Air blows M3 screws, with heads up to 6.5 mm, out of an 11 x 8.5 mm polyurethane hose and through this inlet at up to 20 m/s. Below the datum face it enters a 12.4 mm recess 1.5 mm deep and then a 10 H7 socket; a moving tube with a 7 mm bore begins 15.5 mm down and must not be touched. An M4 screw tightened to 1 N m presses on its side 12.3 mm below the face, the hose drags sideways with 30 N at its far end, and 400 are wanted a year.

Screws strike the bore and a lock screw bears on a thin wall, so the part is turned from stainless 420, hardened to 52 HRC, ground and polished.

The 7.0 mm bore gives the largest head 0.5 mm of room. It flares to 8.8 mm at the mouth, wider than the hose's bore, so screws meet no ledge. The hose end is 19 mm long, with three ridges 10 mm across that stretch the hose by 10 / 8.5, or 18%; it goes on warm, led by a cone from 9.2 mm.

The shank is 9.97 mm, with a wall of about 1.5 mm, and ends 15.2 mm down, 0.3 mm short of the moving tube. A 12 mm collar, 1.5 mm thick, sits in the recess and sets the depth. The drag's lever to the shank is 20.5 mm, so the stress there is 30 × 20.5 / 74 = 8 MPa.

The model, in FreeCAD:

```python
"""Hose barb."""

import math

import FreeCAD as App
import Part
from FreeCAD import Vector

PASSAGE_D = 7.0                 # for M3 screws 10 to 20 long, with heads of 6.0 to 6.5
LEAD_IN = 0.3
WING_HIGH = 49
SOCKET_D = 10
ROOF = 33.8                                     # of the moving tube's pocket, on the scale that has the datum face at WING_HIGH
HOSE_BORE, MOUTH_SPARE, RIM_W = 8.5, 0.3, 0.2
BARB_D, BARB_ROOT_D, BARB_L = 10, 9.6, 19
RIDGES = (5, 11, 15.5)                          # above the datum face
ENTRY_L = 1                                     # the cone that leads the hose on
COLLAR_D = 12
COLLAR_T = 1.5
BARB_PLAY, FLARE_ANGLE = 0.03, 60
BARB_SHANK_D, BARB_SHANK_L = SOCKET_D - BARB_PLAY, WING_HIGH - ROOF
FLARE_D = HOSE_BORE + MOUTH_SPARE
ENTRY_D = FLARE_D + 2 * RIM_W


def barb_outside():
    """Radius and height from the shank's end to the hose end, the datum face at 0."""
    shank, collar, crest, root = BARB_SHANK_D / 2, COLLAR_D / 2, BARB_D / 2, BARB_ROOT_D / 2
    points = [(shank - LEAD_IN, -BARB_SHANK_L), (shank, LEAD_IN - BARB_SHANK_L), (shank, -COLLAR_T), (collar, -COLLAR_T), (collar, crest - collar),
              (crest, 0), (crest, RIDGES[0] / 2)]
    for height in RIDGES:
        points += [(root, height), (crest, height)]
    return points + [(root, BARB_L - ENTRY_L), (ENTRY_D / 2, BARB_L)]


flare_depth = (FLARE_D - PASSAGE_D) / 2 / math.tan(math.radians(FLARE_ANGLE / 2))
profile = [(PASSAGE_D / 2, -BARB_SHANK_L), *barb_outside(), (FLARE_D / 2, BARB_L), (PASSAGE_D / 2, BARB_L - flare_depth)]
points = [Vector(radius, 0, height) for radius, height in profile]
face = Part.Face(Part.makePolygon(points + points[:1]))
barb = face.revolve(Vector(0, 0, 0), Vector(0, 0, 1), 360)

result = barb
Part.show(result)
```
